Bottom of a drone's slide-in battery, about 1 kg, 1,600 a year. z = 0 is its sole. The battery spans x = ±41.5, and y = -70 (nose) to 91 (tail).

It slides nose first under four hooks on the aircraft, two along each long side, at y = -47 to -25 and 27 to 49. Their lips occupy z = 2.3 to 4.1 and reach 1.6 mm in over the battery's edges. It must not go in backwards.

A cover closes it from above for good, rain-tight, with its rim at z = 6.5 and 2.1 mm thick.

The lower row inside is six cells, 21.2 mm across and 70.2 mm long, along x at z = 13.4, spaced 21.5 mm from y = -42. With strips and insulation they reach x = ±35.9, and mustn't shift. A socket 26 mm wide at the nose and an outlet 12 mm wide at the tail both start at z = 3. Inside the end walls they widen to 30 and 32 mm and reach down to z = 2, and they end at y = -58 and 78.

The sole is 2 mm thick, and its long edges are the rails: they stand 1.8 mm outside the wall above, so the 1.6 mm lips hook over them with 0.3 mm of room. From y = 51 to 87, 4 mm short of the tail, that groove is filled, so a battery offered backwards stops at the first hook.

Flame-retardant PC-ABS suits a case round lithium cells, and it welds. The wall rises to z = 10 inside the cover and guides it. As moulded, a shoulder on it is 0.3 mm too wide for the cover's mouth on each side. Under ultrasound the rim shears it down to the seam, which needs no glue or screws and seals all round except at the notches for socket and outlet. These cut through the weld over 26.4 and 12.4 mm and leave gaps of 0.1 to 0.2 mm at their sides, which would let rain in. So before welding, socket and outlet get a bead of neutral-cure alkoxy silicone, which spares PC-ABS, where they sit in the notches. It fills the gaps, and is kept off the shoulder, which wouldn't weld through it. The weld is made while the bead is wet, because base and cover close the last 1.5 mm only then. Ledges at nose and tail stop the cover at z = 6.5.

Two cradle ribs at x = ±22 seat the cells, and three ribs on each side hold them endwise. Notches let in socket and outlet, with a short rib behind each.

The part in CadQuery (millimetres):

```python
"""Battery base. The sole, whose edges are the rails, with a wall all round. Its top pilots the shell, whose rim then shears its shoulder down to the seam under the ultrasonic horn. Drawn as welded; welded = False gives the part as moulded, with its shoulder."""

import cadquery as cq

DRAFT = 1
HOOK_YS = (-40, 34)
HOOK_L = 14
HOOK_FLARE = 8
PACK_W = 83
PACK_FRONT = -70
PACK_REAR = 91
PACK_WALL = 1.8
PACK_SEAM = 6.5
RAIL_T = 2
PACK_RIM = 2.1  # the shell's wall where it is welded over the base's
WELD_SHEAR, WELD_DEPTH = 0.3, 1.5  # as moulded, the base's shoulder is this much wider than the shell's mouth, and stands this far above the seam
WELD_BEAD = 1.1  # its melt ends under the shell's rim, clear of the hooks
RAIL_END = HOOK_YS[-1] + HOOK_L / 2 + HOOK_FLARE + 2  # the grooves over the rails end here, so that the tail cannot enter the hooks
CELL_D, CELL_L, CELL_PITCH, CELL_Y, CELL_Z = 21.2, 70.2, 21.5, -42, 13.4  # 21700 cell
CELLS = [(CELL_Y + i * CELL_PITCH, CELL_Z) for i in range(6)]
STRIP_T, CRADLE_X = 0.3, 22
INSULATOR_T, END_RIB_YS = 0.5, (-22, 16, 50)  # ribs hold the cells endwise through a sheet over their strips
BLOCK_HALF = CELL_L / 2 + STRIP_T + INSULATOR_T
PLUG_W = 26
PLUG_Z = 3
SOCKET_DEPTH = 12


def slab(x0, x1, y0, y1, z, height, draft=0):
    """A block drawn up from z, or down if height is negative; with draft it narrows as it goes."""
    return (
        cq.Workplane("XY", origin=((x0 + x1) / 2, (y0 + y1) / 2, z))
        .rect(x1 - x0, y1 - y0)
        .extrude(height, taper=draft)
    )


def pack_plan(by, z=0, r=3):
    return (
        cq.Sketch()
        .rect(PACK_W - 2 * by, PACK_REAR - PACK_FRONT - 2 * by)
        .vertices()
        .fillet(r)
        .moved(cq.Location(cq.Vector(0, (PACK_FRONT + PACK_REAR) / 2, z)))
    )


def cradle(x, cells, root, height):
    """A rib with a seat for each cell."""
    seats = (
        cq.Workplane("YZ", origin=(x - 1, 0, 0))
        .pushPoints(cells)
        .circle((CELL_D + 0.06) / 2)
        .extrude(2)
    )
    return slab(x - 0.75, x + 0.75, cells[0][0] - 7, cells[-1][0] + 7, root, height, DRAFT).cut(seats)


def end_ribs(root, height, wall):
    """Ribs from the side walls to the insulators."""
    return (
        cq.Workplane("XY", origin=(0, 0, root))
        .pushPoints([(s * (BLOCK_HALF + wall) / 2, y) for s in (-1, 1) for y in END_RIB_YS])
        .rect(wall - BLOCK_HALF, 1.2)
        .extrude(height, taper=0.5)
    )


welded = True

by, shoulder = PACK_WALL + 0.2, PACK_RIM - WELD_SHEAR
base = cq.Workplane("XY").placeSketch(pack_plan(0)).extrude(RAIL_T)
base = base.union(cq.Workplane("XY").placeSketch(pack_plan(by, RAIL_T, 1.5)).extrude(8, taper=1.5))

moulded = [(shoulder, PACK_SEAM), (shoulder + 0.02, PACK_SEAM + WELD_DEPTH), (by + 0.3, PACK_SEAM + WELD_DEPTH + 0.5)]
rows = [(shoulder - 0.04, RAIL_T), *([(shoulder, PACK_SEAM - WELD_BEAD), (shoulder - WELD_BEAD, PACK_SEAM)] if welded else moulded)]
base = base.union(
    cq.Workplane("XY")
    .placeSketch(*[pack_plan(inward, z, 3.5 - inward) for inward, z in rows])
    .loft(ruled=True)
)
base = base.cut(cq.Workplane("XY").placeSketch(pack_plan(by + 1.6, RAIL_T + 8, 1)).extrude(-8, taper=DRAFT))

for y0, y1 in ((PACK_FRONT + 0.2, PACK_FRONT + by + 0.5), (PACK_REAR - by - 0.5, PACK_REAR - 0.2)):  # ledges that stop the shell
    base = base.union(slab(-36, 36, y0, y1, RAIL_T, PACK_SEAM - RAIL_T, DRAFT))
for s in (-1, 1):
    x0, x1 = sorted((s * (PACK_W / 2 - by - 0.5), s * (PACK_W / 2 - 0.2)))
    base = base.union(slab(x0, x1, RAIL_END, PACK_REAR - 4, RAIL_T, PACK_SEAM - RAIL_T, DRAFT))

base = base.union(end_ribs(RAIL_T, 7.8, PACK_W / 2 - by - 0.8))
for y in (PACK_FRONT + SOCKET_DEPTH + 0.05, PACK_REAR - 14.45):  # ribs behind the socket and the outlet
    base = base.union(slab(-10, 10, y, y + 1.4, RAIL_T, 2.6))
for x in (-CRADLE_X, CRADLE_X):
    base = base.union(cradle(x, CELLS, RAIL_T - 0.2, 3.2))

# notches for socket and outlet, which are bedded in silicone here, still wet when the base is welded on
base = base.cut(slab(-PLUG_W / 2 - 0.2, PLUG_W / 2 + 0.2, PACK_FRONT - 1, PACK_FRONT + 5, RAIL_T + 8, PLUG_Z - RAIL_T - 8, DRAFT))
base = base.cut(slab(-6.2, 6.2, PACK_REAR - 5, PACK_REAR + 1, RAIL_T + 8, PLUG_Z - RAIL_T - 8, DRAFT))

result = base
```
